A spring balancer swings between two iron ears on a robot's frame, with one of these parts in each ear. We need 3,000 a year.

Measured inward from the ear's outer face:
- a recess 97 mm across and 9 mm deep, with three M6 threads on a 78 mm circle in its floor
- a 60 mm bore from there to the ear's inner face at 53 mm
- the balancer's side face at 56 mm, with a bronze bush of 50 mm bore from 56 to 76 mm; nothing may go deeper than the bush

The balancer pulls with up to 31 kN, shared by both sides, and swings through 45°. It must be free to float 2 mm to either side. A flat plate lies over one ear, so nothing may stand proud of the outer face. The part goes in from outside after the balancer is in place.

Each pin carries 15.5 kN across a narrow gap. It is turned in one piece from 42CrMo4, which gives the bush a harder journal than mild steel would.

There are three steps. A 96 mm flange, 9 mm thick, fills the recess flush. Its three holes are countersunk, so the screw heads leave room for the plate. A 60 mm body fills the ear's bore and ends at 54 mm, 2 mm short of the balancer, which is the float asked for. The 50 mm journal ends at 73.5 mm, so the bush still covers its tip when the balancer floats toward it.

With the balancer floated away, 14.7 mm of journal bears, its 0.8 mm end chamfer left out: 15,500 / (50 × 14.7) = 21 MPa on the bronze. Bending at the journal's root is about 14 MPa, so bearing area sets the diameter and not strength. Both journal and body have 0.04 mm of play, so the pin slides in by hand.

CAD program (CadQuery, mm):

```python
"""Trunnion pin. z = 0 is the ear's outer face and z points outward, so depths are negative; EAR_OUT and BOSS_FACE count from the balancer's axis."""

import cadquery as cq

LEAD = 0.8  # lead-in chamfer of bores and shaft ends
SLIDE = 0.04
CLEARANCE = {3: 3.4, 4: 4.5, 5: 5.5, 6: 6.6, 8: 9, 10: 11, 12: 13.5, 16: 17.5}

EAR_OUT = 231
TRUNNION_FLANGE, TRUNNION_BODY, TRUNNION_RECESS = 96, 60, 9
TRUNNION_SCREWS = 6
BOSS_FACE, TRUNNION_BUSH = 175, (50, 56, 20)

TRUNNION_FLOAT = 2  # to each side: the balancer shifts along its pins, as the frame gives under the pull

shoulder = BOSS_FACE - EAR_OUT + TRUNNION_FLOAT
end = shoulder - TRUNNION_BUSH[2] + 0.5
r_pin = (TRUNNION_BUSH[0] - SLIDE) / 2
r_body = (TRUNNION_BODY - SLIDE) / 2
r_flange = TRUNNION_FLANGE / 2

result = (
    cq.Workplane("XZ")
    .polyline([
        (0, end),
        (r_pin - LEAD, end),
        (r_pin, end + LEAD),
        (r_pin, shoulder),
        (r_body, shoulder),
        (r_body, -TRUNNION_RECESS),
        (r_flange, -TRUNNION_RECESS),
        (r_flange, -LEAD),
        (r_flange - LEAD, 0),
        (0, 0),
    ])
    .close()
    .revolve(360, (0, 0), (0, 1))
    .faces(">Z")
    .workplane(origin=(0, 0, 0))
    .polarArray(39, 90, 360, 3)
    .cskHole(CLEARANCE[TRUNNION_SCREWS], 2.24 * TRUNNION_SCREWS, 90)
)
```
